A small gearmotor swings the hook that clamps a wafer pod to our load port. This shaft links motor, hook and a sensor vane. All distances run along the axis from the motor's face.

- Motor: shaft of 4 mm, 18 long, with a flat. Its bracket fills the first 9 mm.
- Bearing cheeks: plain 8 mm bores from 18.5 to 25.8 and from 39.2 to 46.5, in anodised aluminium.
- Hook: 8 mm bore from 26 to 39, fixed by a 2.5 mm cross pin at 32.5, square to the hook's arm.
- Vane: seats at 53.5 on an M4 screw along the axis, and is set by turning.

The hook swings 26°. Open, it leans 22° from upright, and the motor's flat then faces down, where a key can reach it. Torque is 0.5 N m, 1 N m at stall. The shaft must go in from the motor's side with hook and cheeks in place. Build rate: 600 a year.

The shaft has to pass through both cheeks and the hook from one side, so it has a single diameter, 7.96, up to its far end. That runs in the 8 mm bores with 0.04 of play. Only the motor's end is thicker.

There a hub of 12 takes the motor's shaft in a 4 mm bore. Its wall gives the M3 set screw 4 mm of thread, where an 8 mm shaft would leave 2. The hub begins 0.5 clear of the bracket and ends 0.3 before the first cheek.

The cross pin carries the torque to the hook: 1 N m / 7.96 mm = 126 N at each side, or 26 MPa of shear in a 2.5 pin. Its hole is 2.48, for a press fit. It is turned 22° from square to the set screw, so that the screw points down when the hook stands open.

Everything but the cross holes is round, so the part is turned from stainless 304 and then drilled. An M4 thread in the end holds the vane.

CAD program (FreeCAD, mm):

```python
"""Hook shaft. Pinned to the hook."""

import FreeCAD as App
import Part
from FreeCAD import Vector

RIGHT = Vector(1, 0, 0)
BACK = Vector(0, 1, 0)
UP = Vector(0, 0, 1)
SHEET = 1.5
PRESS = 0.02
HOOK_OPEN = 22  # degrees from upright; the other 4 of the swing let the hook close on a pod whose ledge is thin
HOOK_MOTOR_X = 32.5
HOOK_BLOCK_HALF = 14
VANE_X = -21
HOOK_SHOULDER = HOOK_MOTOR_X - HOOK_BLOCK_HALF - 0.3
CROSS_PIN_D = 2.5
BRACKET_T, GEARMOTOR_SHAFT, GEARMOTOR_GRUB, HUB_D = 9, 18, 14, 12
GEARMOTOR_SHAFT_D = 4
SPINDLE_D = 8
RUNNING = 0.04
PITCH = {3: 0.5, 4: 0.7}
VANE_SCREW_D, VANE_SCREW_LENGTH = 4, 8
HOOK_GRUB_D = 3


def turned(*corners):
    """Revolves corners (radius, place along the axis) about z."""
    points = [Vector(radius, 0, z) for radius, z in corners]
    face = Part.Face(Part.makePolygon(points + points[:1]))
    return face.revolve(Vector(0, 0, 0), UP, 360)


def tap(seat, way, d, length):
    """A tapped hole for a screw: two pitches past its tip and drilled two more."""
    pitch = PITCH[d]
    thread = Part.makeCylinder(d / 2, length + 2 * pitch, seat, way)
    drill = Part.makeCylinder((d - pitch) / 2, length + 4 * pitch, seat, way)
    return thread.fuse(drill)


def gearmotor_shaft(shoulder, end):
    """A shaft whose hub takes a gearmotor's shaft and a set screw on its flat. Along the motor's axis, from its face."""
    r, mouth = (SPINDLE_D - RUNNING) / 2, BRACKET_T + 0.5
    shaft = turned((0, mouth), (HUB_D / 2, mouth), (HUB_D / 2, shoulder), (r, shoulder), (r, end - 0.5), (r - 0.5, end), (0, end))
    bore = Part.makeCylinder(GEARMOTOR_SHAFT_D / 2, GEARMOTOR_SHAFT + 1)
    grub = Part.makeCylinder(HOOK_GRUB_D / 2, HUB_D + 2, Vector(0, -HUB_D / 2 - 1, GEARMOTOR_GRUB), BACK)
    return shaft.cut(bore).cut(grub)


across = App.Rotation(UP, HOOK_OPEN).multVec(RIGHT)
piece = gearmotor_shaft(HOOK_SHOULDER, HOOK_MOTOR_X - VANE_X)
piece = piece.cut(Part.makeCylinder((CROSS_PIN_D - PRESS) / 2, 10, Vector(0, 0, HOOK_MOTOR_X) - across * 5, across))
piece = piece.cut(tap(Vector(0, 0, HOOK_MOTOR_X - VANE_X + SHEET), Vector(0, 0, -1), VANE_SCREW_D, VANE_SCREW_LENGTH))

result = piece
Part.show(result)
```
